Four battery packs, 2.5 kg each, stand side by side on a drone's sheet-metal tray. They need a soft bed that spreads their weight and stops them from chafing, also in landings of 10 g.

From the tray's middle, x across the row: each pack is 65 wide and 210 long, centred at x = ±33 and ±99. The room between the padded walls is 264 × 214 mm. Straps pass down through the tray at the packs' ends, at y = ±105. Screw heads, 7.6 mm across and 2.2 high, stand at (±50, ±50) and (±124, ±98).

With the packs out, a driver must still reach the electronics through the tray's windows. Eight are 44 × 48 mm, at x = ±99 with y = −62, 0 and 62, and at x = ±33 with y = 0. Two are 76 × 62, at (0, ±67). All have 8 mm corners.

One per aircraft, 150 a year; the bay is closed.

A flat sheet of closed-cell foam does this: it cushions, does not soak up water, and is laser-cut with all its openings in one pass.

I make it 5 mm thick. The screw heads stand 2.2 mm high, so the packs stay well clear of them even when the foam gives, and 9 mm holes let the heads sit inside the mat.

It covers the row's full width, 263 mm, so the outer packs are borne to their edges. In length it stops at 209 mm, just inside the straps.

The windows repeat the tray's, so the mat can stay in place when someone works on the electronics below. They take nearly half of the area and leave about 28,700 mm². The packs' 98 N then press with 3.4 kPa, or 34 kPa at 10 g. The foam must be firm enough for that, since a very soft sponge would let the packs down onto the screw heads. I take cross-linked polyethylene of about 45 kg/m³: it needs some 50 kPa to give by a quarter, so at 10 g it gives less than 1.3 mm and keeps the packs 1.5 mm above the heads. Every pack still rests on foam at both ends and between its windows.

The model, in CadQuery:

```python
"""Battery mat. Its windows give a driver the way to the board's terminals and fuses."""

import cadquery as cq

HEAD_HOLE = 9
PAYLOAD_SQUARE = 100
STACK_POSTS = [(x * PAYLOAD_SQUARE / 2, y * PAYLOAD_SQUARE / 2) for x in (-1, 1) for y in (-1, 1)]
DECK_POSTS = [(x * 124, y * 98) for x in (-1, 1) for y in (-1, 1)]
MAT_T = 5
PACK_SIZE, PACK_X = (65, 210, 90), (-99, -33, 33, 99)
DECK_WINDOWS = [(x, y, 44, 48) for x in PACK_X for y in (-62, 0, 62) if abs(x) > 50 or y == 0]


def deck_windows():
    windows = cq.Workplane("XY")
    for x, y, wide, long in DECK_WINDOWS:
        windows = windows.moveTo(x, y).rect(wide, long)
    windows = windows.rarray(1, 134, 1, 2).rect(76, 62)
    return windows.extrude(MAT_T).edges("|Z").fillet(8)


windows = deck_windows()
mat = (
    cq.Workplane("XY")
    .rect(2 * PACK_X[-1] + PACK_SIZE[0], PACK_SIZE[1] - 1)
    .extrude(MAT_T)
    .edges("|Z")
    .fillet(3)
    .cut(windows)
)
posts = cq.Workplane("XY").pushPoints(STACK_POSTS + DECK_POSTS).circle(HEAD_HOLE / 2).extrude(MAT_T)
mat = mat.cut(posts)

result = mat
```
